A robot's camera head, under 0.5 kg, tilts through 60 degrees between two struts; a motor carries one end, and this piece carries the other. The head's end wall is 4 mm of plastic with a 12.15 mm hole, and 0.8 mm outside it begins a 12 × 21 × 5 mm ball bearing, seated in the strut, whose inner ring may be touched up to 14.4 mm across. A cable sleeve of 7.9 mm has to pass along the axis, and the yearly need is 60.

Everything lies on one axis, so I turn it from 16 mm bar in 6061. The load is a few newtons, and aluminium is ample.

Toward the head, a 12 mm spigot, 4 mm long, fills the wall's thickness and is glued into the hole. Next comes a collar, 0.8 mm thick and 14.4 mm across. It bridges the gap, stops the spigot against the wall, and touches only the bearing's inner ring, so the head turns freely.

The journal is 5 mm long, as wide as the bearing, and 12.01 mm thick for a light press. An 8 mm bore runs right through for the cable's sleeve and leaves a 2 mm wall. The whole piece is 9.8 mm long.

The model, in OpenSCAD:

```openscad
// Head pivot.

$fn = 96;

LEAD_IN = 0.3;
BEARING_FIT = 0.01;

// ball bearing F6801
IDLER_BORE = 12;
IDLER_WIDE = 5;
IDLER_SHOULDER = 14.4;

// A spigot for the head, a collar, and the journal for the bearing, which begins at z = 0.
module head_pivot_profile() {
    c = LEAD_IN;
    r = (IDLER_BORE + BEARING_FIT) / 2;
    collar = IDLER_SHOULDER / 2;
    spigot = IDLER_BORE / 2;

    polygon([
        [spigot - c, -4.8],
        [spigot, c - 4.8],
        [spigot, -0.8],
        [collar, -0.8],
        [collar, 0],
        [r, 0],
        [r, IDLER_WIDE - c],
        [r - c, IDLER_WIDE],
        [4, IDLER_WIDE],
        [4, -4.8]
    ]);
}

rotate_extrude()
    head_pivot_profile();
```
